- End ring of a flat underwater battery housing: joins the body permanently and seals to a removable cover.
- Datum: the cover's joint face and the section's centre.
- Body: outside 220 × 84 mm, corner radius 15, wall 6 mm, weldable aluminium; it starts 26 mm behind the joint face.
- Cover: same outline, with a plug of 191.6 × 55.6 mm that reaches up to 17 mm into the opening; 24 M3 screws at y ±36, x 0, ±20, ±40, ±60, ±90, and at x ±104, y 0, ±20. Seal: O-ring 155 × 2 mm.
- Two battery carriers pass through side by side, 166 mm wide over both and 55.6 mm high. They rest in the opening.
- M4 fixings outside, top and bottom, at x ±82, 8 mm behind the joint face: 200 N each, fore and aft.
- Water pressure 5 bar. 40 a year.

No web can cross this opening, so the ring must bridge the full width itself. With a 14 mm wall, 0.5 × 206² / 12 = 1,770 N·mm per mm acts on 14² / 6 = 33 mm², which gives 54 MPa. That leaves an opening of 192 × 56 mm, enough for the carriers.

It is milled from 6061-T6 with stock left on the face and in the opening, welded to the body, then faced, grooved, finished in the opening and tapped, because welding would warp a finished seat, and the plug and the carriers have only 0.4 mm of play in the opening's height.

The back edge has a 5 mm deep weld bevel. A 4 mm spigot enters the body with 0.5 mm of play and backs the weld's root.

The seal's groove is 2.7 mm wide and 1.5 mm deep, so the cord is squeezed by a quarter. It lies inside the cover screws, with 1.8 mm of metal between, so their threads stay outside the seal.

The M4 holes are drilled 11.6 mm into the 14 mm wall and stay blind. A 3 mm chamfer at the inner end leads the carriers in.

CAD program (CadQuery, mm):

```python
"""Hull frame."""

import math
import cadquery as cq

LEAD_IN = 0.5
T = 3  # all frame plates
LONG_HOLE = 12
CRADLE_TAB_X = 82
BULKHEAD_Y = 125
BULKHEAD_FACE = BULKHEAD_Y + T
HULL_W = 220
HULL_H = 84
HULL_R = 15
HULL_WALL = 6
FRAME_L, FRAME_WALL, FRAME_SPIGOT, OPENING_R, FRAME_LEAD_IN = 26, 14, 4, 12, 3
WELD_LAND, WELD_BEVEL, BACKING_GAP = 1, 30, 0.5  # every seam of the hull is a 60 degree V, welded right through; the frames' spigots back the roots
BEVEL_DEPTH = HULL_WALL - WELD_LAND
BEVEL_W = BEVEL_DEPTH * math.tan(math.radians(WELD_BEVEL))
OPENING_W, OPENING_H = HULL_W - 2 * FRAME_WALL, HULL_H - 2 * FRAME_WALL
COVER_T = 6
COVER_EDGE, COVER_PITCH, COVER_CORNER_X, COVER_THREAD = 6, 20, 90, 8
COVER_SCREWS = [(x, s * (HULL_H / 2 - COVER_EDGE)) for s in (1, -1) for x in (-COVER_CORNER_X, *range(-3 * COVER_PITCH, 4 * COVER_PITCH, COVER_PITCH), COVER_CORNER_X)]
COVER_SCREWS += [(s * (HULL_W / 2 - COVER_EDGE), y) for s in (1, -1) for y in (-COVER_PITCH, 0, COVER_PITCH)]
FACE_GROOVE_W = 2.7
FACE_GROOVE_DEPTH = 1.5
HULL_SEAL_OUT = 3.3
HULL_REAR = 154
HULL_FOOT_X, HULL_FOOT_THREAD, HULL_FOOT_AT = CRADLE_TAB_X, 9.5, HULL_REAR - COVER_T - BULKHEAD_FACE - LONG_HOLE  # M4 in the top and the bottom of each frame


def slab(width, height, radius, top, depth, taper=0):
    """A rounded rectangle, extruded down from the height top."""
    outline = cq.Sketch().rect(width, height).vertices().fillet(radius).reset()
    return cq.Workplane("XY", origin=(0, 0, top)).placeSketch(outline).extrude(-depth, taper=taper)


def opening(depth, grow=0.0):
    return slab(OPENING_W + 2 * grow, OPENING_H + 2 * grow, OPENING_R + grow, 0, depth)


SPIGOT_IN = HULL_WALL + BACKING_GAP
COARSE = {2: 0.4, 2.5: 0.45, 3: 0.5, 4: 0.7, 5: 0.8, 6: 1, 10: 1.5}


def drill_depth(size, thread):
    """How deep a blind hole is drilled for that length of thread."""
    return thread + 3 * COARSE[size]


def tapped(part, plane, points, size, thread):
    """Cuts a blind tapped hole into the part at each point of the plane."""
    return (
        part.copyWorkplane(cq.Workplane(plane))
        .pushPoints(points)
        .hole(size, thread)
        .pushPoints(points)
        .hole(size - COARSE[size], drill_depth(size, thread))
    )


frame = (
    slab(HULL_W, HULL_H, HULL_R, 0, FRAME_L - BEVEL_W)
    .union(slab(HULL_W, HULL_H, HULL_R, BEVEL_W - FRAME_L, BEVEL_W, taper=90 - WELD_BEVEL))
    .union(slab(HULL_W - 2 * SPIGOT_IN, HULL_H - 2 * SPIGOT_IN, HULL_R - SPIGOT_IN, -FRAME_L, FRAME_SPIGOT))
    .faces("<Z")
    .edges()
    .chamfer(LEAD_IN)
)

inner = cq.selectors.LengthNthSelector(0)
frame = frame.cut(opening(FRAME_L + FRAME_SPIGOT))
frame = frame.faces(">Z").wires(inner).edges().chamfer(LEAD_IN)
frame = frame.faces("<Z").wires(inner).edges().chamfer(FRAME_LEAD_IN)  # leads the cages in

groove = opening(FACE_GROOVE_DEPTH, HULL_SEAL_OUT + FACE_GROOVE_W / 2).cut(
    opening(FACE_GROOVE_DEPTH, HULL_SEAL_OUT - FACE_GROOVE_W / 2)
)
frame = frame.cut(groove)

frame = tapped(frame, cq.Plane.XY(), COVER_SCREWS, 3, COVER_THREAD)
for s in (1, -1):
    side = cq.Plane(origin=(0, s * HULL_H / 2, -HULL_FOOT_AT), xDir=(1, 0, 0), normal=(0, s, 0))
    frame = tapped(frame, side, [(-HULL_FOOT_X, 0), (HULL_FOOT_X, 0)], 4, HULL_FOOT_THREAD)

result = frame
```
